Waiters will lift this tray out of the robot and wash it by hand every day. Three of them carry dishes, 10 kg each, and a fourth closes the cabin's top.

It sits loose on a 3 mm metal pan and must not slide off when the robot brakes. Datum is the pan's top at its centre. The pan is a 455 mm disc cut straight 139.5 mm to front and rear, with 26.5 mm corners. It has four 72 mm windows, centred 60 mm to each side and 50 mm to front and rear. Four screw heads, 7.6 mm across and 2.2 mm high, stand on it 90 mm to each side and 127 mm to front and rear. Screw heads on the cabin's end walls reach to 144 mm from the centre. At each side the shut door's inside is an arc of 196 mm radius about a point 53 mm out.

A 230 mm plate has to stand flat, on a loose 2 mm pad that will be cut to suit. Half a litre of soup must stay in. The tray leaves sideways. We need 4,000 a year.

Nothing may fasten a tray that is lifted out daily, so its shape has to locate it. A skirt round the edge drops 2.5 mm over the pan's edge with about 1 mm of play. Lift it and it is free.

At 4,000 a year injection moulding in ABS pays, and gives dish, skirt and ribs in one shot. It is fed at the skirt, so the floor that food touches is unbroken.

The outline is a 462 mm disc cut at 143 mm, which clears the screw heads and the doors. The flat of the floor is 257 mm across, enough for a 230 mm plate. The dish is 12 mm deep, 10 over the pad; on about 0.108 m² that holds roughly a litre. Sloping sides and a 4 mm round at the floor leave no corner for dirt.

The wall is 2.5 mm. Under the floor, seven ribs 60 mm apart and one along the middle stand on the pan, clear of its screw heads, so most of the 100 N goes straight down into it. Only the two ribs 60 mm from the middle cross the pan's windows, and bridge 72 mm at each. Spread evenly, the load puts 4 N on such a length, about 1 MPa in the rib; all 100 N spread along one would make some 31 MPa, and ABS yields at about 40.

The model, in CadQuery:

```python
"""Shelf tray. Its skirt drops over the pan's edge; it lifts out to be washed."""

import math
import cadquery as cq

DRAFT = 1
RIB_T = 1.6
SHELF_R = 231
SHELF_T = 22
TRAY_WALL, TRAY_LIP, TRAY_END, TRAY_CORNER, TRAY_ROUND = 2.5, 11, 143, 30, 4
TRAY_DEEP = 12
TRAY_RIB_PITCH = 60
PAN_T = 3
PAN_Z = -SHELF_T - 0.5


def cropped_disc(r, end, corner):
    """A disc cut straight at y = +-end, with round corners."""
    return (
        cq.Sketch()
        .circle(r)
        .rect(3 * r, 2 * end, mode="i")
        .clean()
        .vertices(">Y or <Y")
        .fillet(corner)
        .reset()
    )


def tray_outline(grow=0):
    """Cut straight at both ends, so that a tray comes out between the cabin's end walls"""
    return cropped_disc(SHELF_R + grow, TRAY_END + grow, TRAY_CORNER + grow)


def tray_body(inset=0):
    """A dish, the top of its rim at z = 0; with inset, the room under it."""
    deep = TRAY_DEEP + 1
    grow = inset - TRAY_LIP
    hollow = (
        cq.Workplane("XY", origin=(0, 0, -TRAY_DEEP - inset))
        .placeSketch(
            tray_outline(grow),
            tray_outline(grow + deep * math.tan(math.radians(10))).moved(cq.Location(cq.Vector(0, 0, deep))),
        )
        .loft()
    )
    body = (
        cq.Workplane("XY", origin=(0, 0, -SHELF_T - inset))
        .placeSketch(tray_outline(-inset))
        .extrude(SHELF_T, taper=2)
        .cut(hollow)
    )
    body = body.faces("|Z").faces(">Z[-2]").edges().fillet(TRAY_ROUND + inset)
    if not inset:
        body = body.faces(">Z").edges().fillet(2)
    return body


def tray_room():
    """The room under a tray less the ribs that it stands on"""
    r, end, floor = SHELF_R - TRAY_LIP - 5, TRAY_END - TRAY_LIP - 5, -TRAY_DEEP - TRAY_WALL
    ribs = [(k * TRAY_RIB_PITCH, RIB_T - 0.2, 2 * min(end, math.sqrt(r ** 2 - (k * TRAY_RIB_PITCH) ** 2))) for k in range(-3, 4)] + [(0, 2 * r, RIB_T - 0.2)]
    height = floor - PAN_Z - PAN_T
    narrowing = 2 * height * math.tan(math.radians(DRAFT))
    room = tray_body(TRAY_WALL)
    for x, wide, long in ribs:
        rib = (
            cq.Workplane("XY", origin=(x, 0, floor))
            .rect(wide, long)
            .workplane(offset=-height)
            .rect(wide - narrowing, long - narrowing)
            .loft()
        )
        room = room.cut(rib)
    return room


result = tray_body().cut(tray_room())
```
